The escape wheel of a watch is hardened steel and only 0.2 mm thick at its hub, too thin to sit true on its pinion by itself. A part is needed to join them.

- Wheel: hub 1.8 mm across, bore 0.9. Its underside must lie flat on the ends of the pinion's leaves, 1.23 mm across. The bore may be shaped before hardening.
- Pinion: a seat 0.615 mm in diameter and 0.6 long, starting at the leaf ends. It is ground on the stumps of six hardened leaves, so it is fluted. Above it the arbor is thinner.
- A fixed cock lies 0.85 mm above the wheel's underside.
- Torque is only 0.013 N mm, but the wheel must not wobble or work loose under five beats a second.
- Yearly need: 300.

The hard wheel would be put in tension by a press fit, so something softer has to take the squeeze. I use a collet turned from ductile C260 brass, which spreads cold without cracking.

Its 0.9 mm spigot passes through the wheel and is riveted into a 90-degree countersink, 1.1 mm across, in the underside. The rivet ends flush, so the wheel still lies flat on the leaves, and the spigot swells to fill the bore. Above the wheel a flange of 1.3 mm gives the rivet something to pull against. The model shows the collet as riveted. It is turned with a straight spigot about 0.25 mm long, and the 0.05 mm that stands out of the wheel fills the countersink.

The collet is 0.6 mm long in all, so it grips the whole seat, three times the length the wheel alone would have. The bore is reamed to 0.6 mm, 0.015 tight, and the seat's flutes bite into the brass. That fit is barely more than the scatter of reaming and grinding, and should be proved on the first batch.

The model, in CadQuery:

```python
"""Escape collet, drawn as riveted. Its flange lies on the wheel; its spigot is riveted flush into the countersink underneath, and swells to fill the bore."""

import cadquery as cq

SEAT = 0.6
ESCAPE_BASE = 0.2
ESCAPE_BORE, RIVET_HEAD, ESCAPE_COLLET_D, ESCAPE_COLLET_L = 0.9, 1.1, 1.3, 0.6  # the hard wheel is riveted on a brass collet, which is pressed on the pinion

bore, spigot, head, flange = SEAT / 2, ESCAPE_BORE / 2, RIVET_HEAD / 2, ESCAPE_COLLET_D / 2

result = (
    cq.Workplane("XZ")
    .polyline([
        (bore, 0),
        (head, 0),
        (spigot, head - spigot),
        (spigot, ESCAPE_BASE),
        (flange, ESCAPE_BASE),
        (flange, ESCAPE_COLLET_L),
        (bore, ESCAPE_COLLET_L),
    ])
    .close()
    .revolve(360, (0, 0, 0), (0, 1, 0))
)
```
